- Lid over a drone's battery, opened by hand before every flight.
- Datum: x from the centreline, y aft from the wing's leading edge, z from the ground.
- Its outside continues the nose: top z 267.5, 257 and 242, half width 76, 68 and 54, at y -170, -225 and -274.
- Its seat runs from z 220 at y -154 to z 225.5 at y -286, then rises forward to the skin. The rear edge climbs steeply to the roof, from a corner of 28 mm radius.
- Three magnets 6 x 3 lie flush in the seat, at (0, -279) and (±63, -200).
- Inside the seat the nose is open, to x ±56 at y -200.
- The battery's connector stands up to z 228 at x -16 to 6, y -249 to -217. The crew should see it with the lid shut. Behind it its two 5 mm leads cross to x 42, at y -204 to -193 and up to z 227.
- A clear pane for this is 97 x 82 and 1.5 thick.
- Suction in cruise: up to 4 N. 300 a year.

The lid is one solid piece of bead foam: light, stiff through its depth, and moulded in a simple tool that parts at the seat.

Three 6 mm pockets, 3 mm deep, take magnets opposite those in the nose. Each pair has to hold little more than 1 N of the suction, and a hand still lifts the lid.

Magnets pull down but slide easily sideways. Two tapered keys, about 7 x 23 mm at the seat, therefore reach about 4 mm below the seat into the nose's opening, near its sides.

The connector stands 4 to 5 mm above the seat. A drafted well through the foam gives it and its leads room and also makes the window. A sloping rebate round the well, some 4 mm wide, carries the pane with 0.5 mm to spare all round at its floor. The rebate's walls are upright and the pane leans, so its upper front edge keeps only about 0.2 mm. Along its middle the pane lies about 5 mm or more below the outer skin.

CAD program (FreeCAD, mm):

```python
"""Hatch."""

import math

import FreeCAD as App
import Part
from FreeCAD import Vector


def sin(degrees):
    return math.sin(math.radians(degrees))


def cos(degrees):
    return math.cos(math.radians(degrees))


DRAFT = 1.5  # moulded foam


def plain(y, top, keel, half, roundness=0):
    """A hull row without a wing fairing."""
    return y, top, keel, half, half, top - 0.18 * (top - keel), top - 0.3 * (top - keel), roundness


RIM_Y = (-112, -100)
CONE_Y = (-318, -340)
NOSE_ROWS = [plain(*row) for row in [(CONE_Y[0], 221, 175, 23, 1), (-309, 227, 167, 33, 0.85), (-294, 234, 158, 44, 0.7), (-274, 242, 149, 54, 0.55), (-250, 250, 141, 62, 0.42),
                                     (-225, 257, 134, 68, 0.3), (-198, 263, 127, 73, 0.2), (-170, 267.5, 122.5, 76, 0.11), (-140, 270.5, 119.5, 78, 0.04), (RIM_Y[0], 272.4, 118.1, 78.9, 0)]]
HATCH_SEAT, HATCH_CORNER = [(-148, 290), (-154, 220), (-286, 225.5), (-320, 243)], 28  # y, z
HATCH_MAGNETS, MAGNET = [(0, -279), (63, -200), (-63, -200)], (6, 3)
WINDOW = [(46, -191), (44, -222), (36, -243), (20, -259), (0, -265)]
WINDOW_Z = 255
WINDOW_SLOPE = 12.5
WINDOW_LAP = 3


def peg(diameter, start, end):
    way = Vector(*end) - Vector(*start)
    return Part.makeCylinder(diameter / 2, way.Length, Vector(*start), way)


def rounded_wire(points, z, radius, grow=0):
    """A convex, counterclockwise polygon with rounded corners, offset outwards by grow."""
    points = [Vector(x, y, z) for x, y in points]
    arcs = []
    for before, corner, after in zip(points[-1:] + points[:-1], points, points[1:] + points[:1]):
        a = (corner - before).normalize()
        b = (after - corner).normalize()
        out_a, out_b = Vector(a.y, -a.x, 0), Vector(b.y, -b.x, 0)
        centre = corner - (out_a + out_b) * (radius / (1 + out_a.dot(out_b)))
        middle = (out_a + out_b).normalize()
        arcs.append([centre + way * (radius + grow) for way in (out_a, middle, out_b)])
    edges = []
    for arc, following in zip(arcs, arcs[1:] + arcs[:1]):
        edges.append(Part.Arc(*arc).toShape())
        edges.append(Part.LineSegment(arc[2], following[0]).toShape())
    return Part.Wire(edges)


def prism(points, z, amount, radius, taper):
    """A polygon with rounded corners, extruded from a level and narrowing on the way."""
    inset = abs(amount) * math.tan(math.radians(taper))
    return Part.makeLoft([rounded_wire(points, z, radius), rounded_wire(points, z + amount, radius, -inset)], True, True)


def corners(x, y):
    return [(x[0], y[0]), (x[1], y[0]), (x[1], y[1]), (x[0], y[1])]


def both_sides(points):
    """A half outline and its mirror image."""
    return [*points, *((-x, y) for x, y in points[::-1] if x)]


def spline(poles):
    curve = Part.BSplineCurve()
    curve.buildFromPolesMultsKnots([Vector(*pole) for pole in poles], [4] + [1] * 8 + [4], [float(k) for k in range(10)], False, 3)
    return curve.toShape()


def hull_wire(y, top, keel, half, reach, upper, lower, roundness):
    flare, crown, side = reach - half, top - upper, lower - keel
    bare = max(1 - flare / 75, 0)
    boxy = [(0, top), (0.35 * half, top - 0.01 * half), (0.68 * half, top - 0.1 * crown - 0.01 * half), (0.92 * half + 0.35 * flare, upper + 0.55 * bare * crown), (reach, upper), (reach, lower),
            (half + 0.15 * flare, lower - 0.15 * bare * side), (half, lower - 0.25 * side), (half, keel + 0.35 * side), (0.8 * half, keel + 0.07 * side), (0.35 * half, keel + 0.01 * half), (0, keel)]
    oval = [(0, 1), (0.116, 1), *((1.02 * sin(a), 1.02 * cos(a)) for a in range(20, 180, 20)), (0.116, -1), (0, -1)]
    poles = [(x + roundness * (u * half - x), y, z + roundness * ((top + keel + v * (top - keel)) / 2 - z)) for (x, z), (u, v) in zip(boxy, oval)]
    return Part.Wire([spline(poles), spline([(-x, y, z) for x, y, z in poles[::-1]])])


def hull(rows):
    return Part.makeLoft([hull_wire(*row) for row in rows], True, False, False, 8)


def nose_skin():
    return hull(NOSE_ROWS)


def hatch_room():
    """All that lies above the hatch's seat."""
    side = [Vector(-110, y, z) for y, z in [*HATCH_SEAT, (HATCH_SEAT[-1][0], HATCH_SEAT[0][1])]]
    room = Part.Face(Part.makePolygon(side + side[:1])).extrude(Vector(220, 0, 0))
    low = [e for e in room.Edges if abs(e.CenterOfMass.x) < 0.001 and e.CenterOfMass.z < HATCH_SEAT[2][1] + 1]
    return room.makeFillet(HATCH_CORNER, low)


def seat_z(y):
    (y0, z0), (y1, z1) = HATCH_SEAT[1:3]
    return z0 + (z1 - z0) * (y - y0) / (y1 - y0)


def magnet_pockets():
    return [peg(MAGNET[0], (x, y, seat_z(y) - MAGNET[1]), (x, y, seat_z(y) + MAGNET[1])) for x, y in HATCH_MAGNETS]


WINDOW_PLACE = App.Placement(Vector(0, WINDOW[0][1], WINDOW_Z), App.Rotation(Vector(1, 0, 0), WINDOW_SLOPE))


def window_outline(lap):
    points = both_sides([(x, (y - WINDOW[0][1]) / cos(WINDOW_SLOPE)) for x, y in WINDOW[::-1]])
    return Part.Face(rounded_wire(points, 0, 6, lap))


def hatch_window_cuts():
    rebate = window_outline(WINDOW_LAP + 0.5).transformed(WINDOW_PLACE.toMatrix())
    return [rebate.extrude(Vector(0, 0, 30)), prism(both_sides(WINDOW[::-1]), 270, -60, 6, DRAFT)]


def hatch_keys():
    """Two keys that drop into the nose's opening."""
    return [prism(corners((x - 4, x + 4), (-200, -176)), 230, -13, 2, 3) for x in (-51, 51)]


keys, cutters = hatch_keys(), [*hatch_window_cuts(), *magnet_pockets()]
hatch = nose_skin().common(hatch_room())
hatch = hatch.fuse(keys).removeSplitter()
hatch = hatch.cut(cutters).removeSplitter()

result = hatch
Part.show(result)
```
